All lines to a robot arm enter through the rear of its cast base, and this part closes that opening and carries the connectors. The opening is 268 × 109 mm, its middle 73 mm above the base's underside. The flat rim round it is 286 mm wide, reaches up to 141 mm, and has M4 threads at heights 12 and 134, at x −135, −20 and 135. To be carried: two upright rectangular connectors with bodies of 26 × 51 and 23 × 75 mm, each held by two M3 screws 9 mm further apart than its 58 or 82 mm shell is high; a round M28 socket; and an M20 air fitting. A 16 × 51 mm battery lies behind the right half, 32 mm up, and must be changed without taking this part off. Oil mist; 300 a year.

Everything here is a hole in a flat sheet, so the part is laser-cut from DC01 steel and powder-coated. It is 286 × 135 mm and covers the rim but for its lowest 6 mm, with six 4.5 mm holes for the M4 screws.

It is 3 mm thick because ten M3 threads are tapped straight into it. That gives six turns of thread each, and saves ten small nuts behind a panel full of wires.

The rectangular connectors stand side by side on the left, in openings 1 mm larger than their bodies. The round socket and the air fitting are in the middle, one above the other. On the right, a 92 × 47 mm slot lets a hand reach the battery. A small screwed-on plate closes it, and four of the M3 threads are for that. A second plate covers a spare opening above. A 14 mm hole takes a plug, and a 26 mm one lies behind the first plate as a spare port.

The model, in CadQuery:

```python
"""Connector panel, laid flat: x as on the base, y the height above the base's underside, z outward from the rim."""

import cadquery as cq

CLEAR = {3: 3.4, 4: 4.5, 5: 5.5, 6: 6.6, 8: 9, 10: 11, 16: 18}

PANEL_W, PANEL_FROM, PANEL_TO = 286, 6, 141
PANEL_T = 3
PANEL_SCREWS = [(x, z) for x in (-135, -20, 135) for z in (12, 134)]
SIGNAL_SOCKET, POWER_SOCKET = (-113, 69, 37, 58), (-53, 69, 34, 82)  # centre, width, height
AIR_PORT, USER_PORT, SPARE_PORT, VENT_PORT = (-4, 104), (5, 55), (118, 82), (119, 118)
BATTERY_DOOR_AT, BATTERY_DOOR = (83, 43), (92, 47)  # the opening behind the gland plate, through which the battery is changed
HATCH_AT, HATCH = (55, 99), (61, 41)
HATCH_SCREWS = [(HATCH_AT[0] + s * 25, HATCH_AT[1]) for s in (-1, 1)]
GLAND_SCREWS = [(34, 22), (34, 66), (131, 96), (132, 30)]


def oblong(w, h, radius, at):
    return cq.Workplane("XY").center(*at).rect(w, h).extrude(PANEL_T).edges("|Z").fillet(radius)


def socket_screws(socket):
    x, z, _, height = socket
    return [(x, z + s * (height / 2 + 4.5)) for s in (-1, 1)]


PANEL_THREADS = HATCH_SCREWS + GLAND_SCREWS + socket_screws(SIGNAL_SOCKET) + socket_screws(POWER_SOCKET)

panel = oblong(PANEL_W, PANEL_TO - PANEL_FROM, 3, (0, (PANEL_FROM + PANEL_TO) / 2))
for x, z, w, h in (SIGNAL_SOCKET, POWER_SOCKET):
    panel = panel.cut(oblong(w - 10, h - 6, 2, (x, z)))
panel = panel.cut(oblong(HATCH[0] - 21, HATCH[1] - 12, 3, HATCH_AT))
panel = panel.cut(cq.Workplane("XY").center(*BATTERY_DOOR_AT).slot2D(*BATTERY_DOOR).extrude(PANEL_T))

result = (
    panel.faces(">Z").workplane(origin=(0, 0, 0))
    .pushPoints(PANEL_SCREWS).hole(CLEAR[4])
    .pushPoints([AIR_PORT]).hole(20.2)
    .pushPoints([USER_PORT]).hole(28.2)
    .pushPoints([SPARE_PORT]).hole(26)
    .pushPoints([VENT_PORT]).hole(14)
    .pushPoints(PANEL_THREADS).hole(3)
)
```
